Stiffener over a battery tray, under the deck of a hot-load cart. Distances run from the cross wall at the bay's inner end.
- The bay is 506 mm long, closed by the end plate; the rib is welded to both ends and to the 12 mm deck above.
- One foot of the load, 73.6 kN on 230 × 230 mm, may stand right over it.
- A roller on the tray, 12 mm wide, runs along its underside. With the tray drawn out, it pushes up with about 1 kN.
- Battery links reach up to 85 mm below the deck.
- A 10 mm stop bar hangs under it on two M8 × 25 screws, at 466 and 494 mm.
- Charging gas rises here and must not be trapped.
- 180 needed a year.

The foot's load settles the section. On a 506 mm span, spread over 230, it gives 7.2 kN·m. A rib 72 mm high and 20 thick, with some 280 mm of deck working with it, sees about 195 MPa. S355 takes that; S235 would have little left. The height also leaves 13 mm above the battery links.

The 20 mm thickness gives the tray's roller a full track, and has room for M8 threads in the lower edge. They are 18 mm deep and blind, and the screws use 15.

Gas collects against the deck, so three half-round openings of 20 mm radius, 170 apart, are cut in the top edge where it meets the plate. The deep lower part, which carries the bending, stays whole. The outline is laser-cut and the threads are tapped afterwards.

The part in build123d (millimetres):

```python
"""Bay rib."""

from build123d import *

LENGTH = 2500
END_T = 10
INNER_L = LENGTH - 2 * END_T
PITCH = {3: 0.5, 4: 0.7, 5: 0.8, 6: 1, 8: 1.25, 10: 1.5, 12: 1.75, 16: 2}
BEAM_T = 12
BEAM_PITCH = 432
BULKHEAD_Y = -1000
BEAM_Y = [BULKHEAD_Y + n * BEAM_PITCH for n in range(5)]
BAY_Y = BEAM_Y[4] + BEAM_T / 2
BAY_L = INNER_L / 2 - BAY_Y
BAY_RIB_T, BAY_RIB_H, MOUSE_HOLE_D, MOUSE_HOLE_PITCH = 20, 72, 40, 170  # over each tray: it stiffens the deck, and holds the drawn tray down
STOP_SCREW = 8
STOP_SCREW_Y = (1200, 1228)
STOP_THREAD = 18


def tapped(d, depth):
    """A blind tapped hole with the run-out of its tap drill."""
    Hole(d / 2, depth)
    Hole(round(d - PITCH[d], 1) / 2, depth + 3 * PITCH[d])


with BuildPart() as rib:
    with BuildSketch():
        Rectangle(BAY_L, BAY_RIB_H, align=(Align.MIN, Align.MIN))
        with Locations((BAY_L / 2, BAY_RIB_H)), GridLocations(MOUSE_HOLE_PITCH, 0, 3, 1):
            Circle(MOUSE_HOLE_D / 2, mode=Mode.SUBTRACT)  # no gas is trapped behind it
    extrude(amount=BAY_RIB_T)
    with Locations([Plane((y - BAY_Y, 0, BAY_RIB_T / 2), z_dir=(0, -1, 0)) for y in STOP_SCREW_Y]):
        tapped(STOP_SCREW, STOP_THREAD)

result = rib.part
```
